- Wrist link of a robot arm: it holds the motor ends of the last two joints.
- Datum: joint 7's axis is z. Joint 6's axis runs along y through x = 88, z = 0.
- Joint 7 seats at z = −39.5 and goes in toward +z; joint 6 seats at y = −10.5 and goes in toward +y.
- Each joint has a 60 mm body, 29 mm long behind its seat, then a 58 mm circuit board that ends 45 mm behind the seat, with cables beyond it.
- Each has a 77 mm flange with six M3 screws on a 68.5 mm circle, and a 3 mm dowel toward +x.
- Covers leave a radius of 41.5 mm round each axis. They need M3 threads at z = −32.5 and −20.5, at 120° and 240° round z.
- Load: 24 N m peak about either axis.
- Light, as the arm carries it. Four a year.

The two bores must lie square and 88 mm apart, and the shape between them is short and open. I mill it from 6061 in three set-ups, from −z, −y and +y, and tilt it twice more for the covers' threads, which lie 30° off y; a casting would need a pattern and the same machining afterwards.

Joint 7 sits in a sleeve 80 mm across and 25 mm long. Joint 6 sits in a 16 mm plate with a round end of 39 mm radius, and its motor simply stands out behind. Both stay inside the covers. The bores are 60.04 mm, so the joints slide in by hand.

A bridge of the same 16 mm joins them, about 23 mm wide at its narrowest, measured on the slant. There 24 N m about joint 7's axis gives about 24,000 / (23 × 16² / 6) = 24 MPa.

Joint 7's bore runs on 47 mm from its seat, cutting away whatever would foul its board. Sharp inner corners get an 11 mm radius for the cutter.

The model, in FreeCAD:

```python
"""Link 6 body."""

import math
import FreeCAD as App
import Part
from FreeCAD import Vector

X, Y, Z = Vector(1, 0, 0), Vector(0, 1, 0), Vector(0, 0, 1)
LEAD_IN = 0.4
SLIP = 0.04  # goes onto a bore, so that the joint is pushed in by hand
DOWEL_L = {3: 10}  # ISO 2338: half of it is pressed into one piece
WRIST_OFFSET = 88
WRIST_BODY_R = 40
PLATE_6_T = 16
J6_FACE, J7_FACE = 45, 74  # the wrist's output faces from their joints' origins
ROTOR_RETAINER_T = 2
ROTOR_LIP = 1
FILLET_R = 11

# The small joint module. z = 0 is the torque sensor's output face.
rim_screw = 3
flange_pcd = 68.5
cup_z = 20
gear_d = 60
gear_l = 12.5
bearing_t = 4
stack_t = 11
gear_end = cup_z + gear_l
seat = gear_end + ROTOR_RETAINER_T  # the face that bears on the link
stack_z = seat + bearing_t + ROTOR_LIP + 3
rear_z = stack_z + stack_t + 4
motor_end = rear_z + 2


def at(origin, way=Z, across=X):
    return App.Placement(Vector(*origin), App.Rotation(across, way.cross(across), way, "ZXY"))


def turned(angle):
    return App.Placement(Vector(0, 0, 0), App.Rotation(Z, angle))


def circle_of(pcd, z, way=Z, start=0, count=6):
    return [turned(start + 360 * k / count) * at((pcd / 2, 0, z), way, X) for k in range(count)]


def radial(radius, z, angles):
    return [turned(angle) * at((radius, 0, z), X, Y) for angle in angles]


def moved(place, places):
    return [place * p for p in places]


def holes(places, d, depth):
    """Holes that go down from each place. Tapped holes are drawn at their major diameter."""
    hole = Part.makeCylinder(d / 2, depth, Vector(0, 0, -depth))
    return [hole.transformed(p.toMatrix()) for p in places]


def dowel_holes(places, d):
    return holes(places, d, DOWEL_L[d] / 2 + 2)


def bored(place, d, depth):
    lead = Part.makeCone(d / 2 - LEAD_IN, d / 2 + LEAD_IN, 2 * LEAD_IN, Vector(0, 0, -2 * LEAD_IN))
    return holes([place], d, depth) + [lead.transformed(place.toMatrix())]


def line(a, b):
    return Part.LineSegment(a, b).toShape()


def arc(a, centre, b):
    """The shorter arc from a to b."""
    middle = (a - centre) + (b - centre)
    middle.normalize()
    return Part.Arc(a, centre + middle * (a - centre).Length, b).toShape()


J6_HOUSING = at((WRIST_OFFSET, -J6_FACE, 0), Y, X)
J7_HOUSING = at((0, 0, -J7_FACE))
J6_SEAT = seat - J6_FACE
J7_SEAT = seat - J7_FACE
WRIST_PADS = radial(WRIST_BODY_R, J7_SEAT + 7, (120, 240)) + radial(WRIST_BODY_R, J7_SEAT + 19, (120, 240))


def module_seat(body, place, depth):
    """The bore that takes a joint's motor housing, and the threads and the dowel's hole for its flange."""
    body = body.cut(bored(place * at((0, 0, seat), -Z, X), gear_d + SLIP, depth))
    body = body.cut(holes(moved(place, circle_of(flange_pcd, seat, -Z, 30)), rim_screw, 13))
    return body.cut(dowel_holes(moved(place, circle_of(flange_pcd, seat, -Z, 0, 1)), rim_screw))


def plan_face(radius, z, face, end):
    """The sleeve and the plate from above, with fillets between them."""
    back = face + PLATE_6_T
    reach = radius + FILLET_R
    y1, y2 = face - FILLET_R, back + FILLET_R
    c1 = Vector(math.sqrt(reach**2 - y1**2), y1, z)
    c2 = Vector(math.sqrt(reach**2 - y2**2), y2, z)
    p1 = Vector(c1.x * radius / reach, c1.y * radius / reach, z)
    p2 = Vector(c2.x * radius / reach, c2.y * radius / reach, z)
    q1, q2 = Vector(c1.x, face, z), Vector(c2.x, back, z)
    e1, e2 = Vector(end, face, z), Vector(end, back, z)
    return Part.Face(Part.Wire([
        Part.Arc(p2, Vector(-radius, 0, z), p1).toShape(),
        arc(p1, c1, q1),
        line(q1, e1),
        line(e1, e2),
        line(e2, q2),
        arc(q2, c2, p2),
    ]))


def front_face(radius, low, top, offset, end_r):
    """The outline from the front: the sleeve, the bridge and the plate's round end."""
    y = -radius - 1
    side = radius + 1
    under = -27
    centre = Vector(offset, y, 0)

    # under the bridge
    a = Vector(side, y, under - FILLET_R)
    b = Vector(side + FILLET_R, y, under)
    c1 = Vector(side + FILLET_R, y, under - FILLET_R)
    reach = end_r + FILLET_R
    c2 = Vector(offset - math.sqrt(reach**2 - (under - FILLET_R)**2), y, under - FILLET_R)
    c = Vector(c2.x, y, under)
    d = centre + (c2 - centre) * (end_r / reach)

    # the slope from the round end down to the sleeve
    upper = Vector(offset - 31, y, 23)
    lower = Vector(28, y, top)
    slope = lower - upper
    slope.normalize()
    w = upper - centre
    along = w.dot(slope)
    e = upper + slope * (-along + math.sqrt(along**2 - w.dot(w) + end_r**2))
    setback = FILLET_R / math.tan((upper - lower).getAngle(Vector(-1, 0, 0)) / 2)
    f = lower - slope * setback
    g = lower - X * setback
    c3 = g + Z * FILLET_R

    h = Vector(-side, y, top)
    i = Vector(-side, y, low - 1)
    j = Vector(side, y, low - 1)
    return Part.Face(Part.Wire([
        line(i, j),
        line(j, a),
        arc(a, c1, b),
        line(b, c),
        arc(c, c2, d),
        Part.Arc(d, centre + X * end_r, e).toShape(),
        line(e, f),
        arc(f, c3, g),
        line(g, h),
        line(h, i),
    ]))


def knuckle(radius, low, skirt, high, offset, face, end_r):
    """A sleeve along z, and a plate with a round end that stands off it. The plate begins at skirt and the sleeve ends at high."""
    top = low + high
    body = plan_face(radius, low + skirt, face, offset + end_r + 1).extrude(Vector(0, 0, end_r + 1 - low - skirt))
    body = body.fuse(Part.makeBox(2 * end_r, PLATE_6_T, 2 * end_r + 2, Vector(offset - end_r, face, -end_r - 1)))
    body = body.common(front_face(radius, low, top, offset, end_r).extrude(Vector(0, 2 * (radius + 1), 0)))
    body = body.cut(Part.makeBox(300, 100, 200, Vector(-150, face - 100, top)))
    body = body.cut(Part.makeBox(300, 100, 200, Vector(-150, face + PLATE_6_T, top)))
    body = body.fuse(Part.makeCylinder(radius, skirt, Vector(0, 0, low)))
    return body.removeSplitter()


high = motor_end - seat
body = knuckle(WRIST_BODY_R, J7_SEAT, 8, high, WRIST_OFFSET, J6_SEAT, WRIST_BODY_R - 1)
body = module_seat(body, J7_HOUSING, high + 22)
body = module_seat(body, J6_HOUSING, PLATE_6_T)
body = body.cut(holes(WRIST_PADS, 3, 12))

result = body.removeSplitter()
Part.show(result)
```
